The customer's motor drives our variable capacitor through an insulating coupling that clamps a 12 mm shaft. This part is that shaft end. It also hangs the lead screw from a thrust bearing. It has to be separate from the screw, because the bearing's 8 mm bore goes on first, from above.

Take the bearing's top face as datum. The bearing washer is flat there, from Ø8.6 outward. The screw has a Ø7.97 shoulder level with it, then a Ø5.97 shank 11 mm long. A Ø3 × 10 spring pin crosses the shank at 7.5 mm; nothing of it may foul the coupling. There is 32 mm of height before we exceed the customer's space.

The screw pulls down with up to 157 N. Torque is 0.2 N·m from the motor and 1.5 N·m from a hand at the end stops. The free end may be knocked sideways with 100 N. We build 3,000 units a year, one in each, for use at up to 125 °C.

A coupling needs a plain, round 12 mm shaft, so the head is a Ø12 stainless bar, 15 mm long, turned and cross-drilled. Grade 303 machines freely and doesn't rust under handling. Both ends have 0.6 mm chamfers, and the upper one leads the coupling on.

The Ø6 bore is 12 mm deep for an 11 mm shank. That spare millimetre lets the flat lower face seat on the screw's shoulder and the bearing. On the bearing it presses with 157 / 33.5 mm² = 4.7 MPa.

The Ø3 pin hole goes right through at mid-length, with a small countersink at each side. The 10 mm pin is shorter than the diameter, so both its ends stay below the surface and the coupling can clamp over them. Sunk 0.5 mm at one side, it reaches 1.5 mm into the other wall, and 1.5 N·m loads that with 1,500 / 8 / (3 × 1.5) = 42 MPa. The knock bends the drilled section with only 100 × 7.5 / 96 mm³ = 8 MPa.

The part in FreeCAD (millimetres):

```python
"""Shaft head."""

import math

import FreeCAD as App
import Part
from FreeCAD import Vector

SHANK_D = 6
HEAD_D, HEAD_L, HEAD_CHAMFER = 12, 15, 0.6
HEAD_BORE_L = 12
PIN_D = 3
PIN_SINK_D = 3.4
PIN_Z = 7.5


def drill_point(d, z, angle=118):
    """The cone that a drill leaves above a hole."""
    return Part.makeCone(d / 2, 0, point_length(d, angle), Vector(0, 0, z))


def point_length(d, angle=118):
    return d / 2 / math.tan(math.radians(angle / 2))


def cross_hole(d, z, outside, side, sink_d):
    """From that outside diameter to the axis, along X."""
    start = Vector(side * outside / 2, 0, z)
    inward = Vector(-side, 0, 0)
    hole = Part.makeCylinder(d / 2, outside / 2, start, inward)
    # A 90 degree countersink is as deep as its radius
    sink = Part.makeCone(sink_d / 2, 0, sink_d / 2, start, inward)
    return hole.fuse(sink)


head = Part.makeCylinder(HEAD_D / 2, HEAD_L)
head = head.makeChamfer(HEAD_CHAMFER, [e for e in head.Edges if isinstance(e.Curve, Part.Circle)])
head = head.cut(Part.makeCylinder(SHANK_D / 2, HEAD_BORE_L))
head = head.cut(drill_point(SHANK_D, HEAD_BORE_L))
for side in (1, -1):
    head = head.cut(cross_hole(PIN_D, PIN_Z, HEAD_D, side, PIN_SINK_D))

result = head.removeSplitter()
Part.show(result)
```
